Three small servos in the android, two at the wrists and one at the jaw, each swing a push rod. I'd like one lever for all three.

Datum is the servo's collar, 9 across. Above it stands a 25-tooth spline, 5.9 across and 3.8 long, with an M3 thread in its end for a flanged screw. The rod turns on a shoulder screw with an M2 thread 3 long. Its axis must lie 9.0 from the servo's, and its shoulder must seat 4.0 above the collar. At the wrists a fixed plate lies 0.5 below the collar's face, so nothing may reach down there.

The servo gives 0.5 N m continuously and 1.5 at stall, which is 167 N at the rod. It swings to and fro with every word and gesture. 180 a year.

Both working faces are parallel and 4.0 apart, so the lever is simply a piece of 4 mm plate. I laser-cut it from 6061-T6, drill and broach the spline, and tap the M2 hole in a jig.

The 4 mm also suit the spline, which is 3.8 long. The flanged screw therefore presses on the lever before it reaches the spline's end, and clamps it to the collar.

At stall, 1.5 N m on the spline's radius of 2.8 is about 530 N, spread over 25 fine teeth at some 22 MPa. Aluminium takes that.

The outline is a belt round two circles. One of radius 5.5 leaves 2.5 mm of wall outside the spline; one of 3.5 leaves as much round the M2 thread. The thread goes right through, so the tap runs out freely.

CAD program (FreeCAD, mm):

```python
"""Crank."""

import math
import FreeCAD as App
import Part
from FreeCAD import Vector

Z = Vector(0, 0, 1)

SLIM_SPLINE = 5.9
SPLINE_TEETH = 25
SPLINE_DEPTH = 0.25
CRANK_T = 4
CRANK_R = 9
HUB_R = 5.5
TIP_R = 3.5
TAP_D = 2


def belt(ra, rb, length):
    """The face inside a belt round two circles, ra at the origin and rb at length along y."""
    turn = math.asin((ra - rb) / length)
    x, y = math.cos(turn), math.sin(turn)
    a, b = Vector(ra * x, ra * y, 0), Vector(rb * x, length + rb * y, 0)
    c, d = Vector(-b.x, b.y, 0), Vector(-a.x, a.y, 0)
    edges = [
        Part.LineSegment(a, b).toShape(),
        Part.Arc(b, Vector(0, length + rb, 0), c).toShape(),
        Part.LineSegment(c, d).toShape(),
        Part.Arc(d, Vector(0, -ra, 0), a).toShape(),
    ]
    return Part.Face(Part.Wire(edges))


def serration(d):
    """Corners of a servo's 25-tooth spline."""
    corners = []
    for k in range(2 * SPLINE_TEETH):
        r = d / 2 - SPLINE_DEPTH * (k % 2)
        angle = math.pi * k / SPLINE_TEETH
        corners.append(Vector(r * math.sin(angle), r * math.cos(angle), 0))
    return corners


def spline(d):
    corners = serration(d)
    return Part.Face(Part.makePolygon(corners + [corners[0]]))


def make_crank():
    plate = belt(HUB_R, TIP_R, CRANK_R).extrude(Z * CRANK_T)
    window = spline(SLIM_SPLINE).extrude(Z * CRANK_T)
    hole = Part.makeCylinder(TAP_D / 2, CRANK_T, Vector(0, CRANK_R, 0))
    return plate.cut(window).cut(hole)


result = make_crank()
Part.show(result)
```
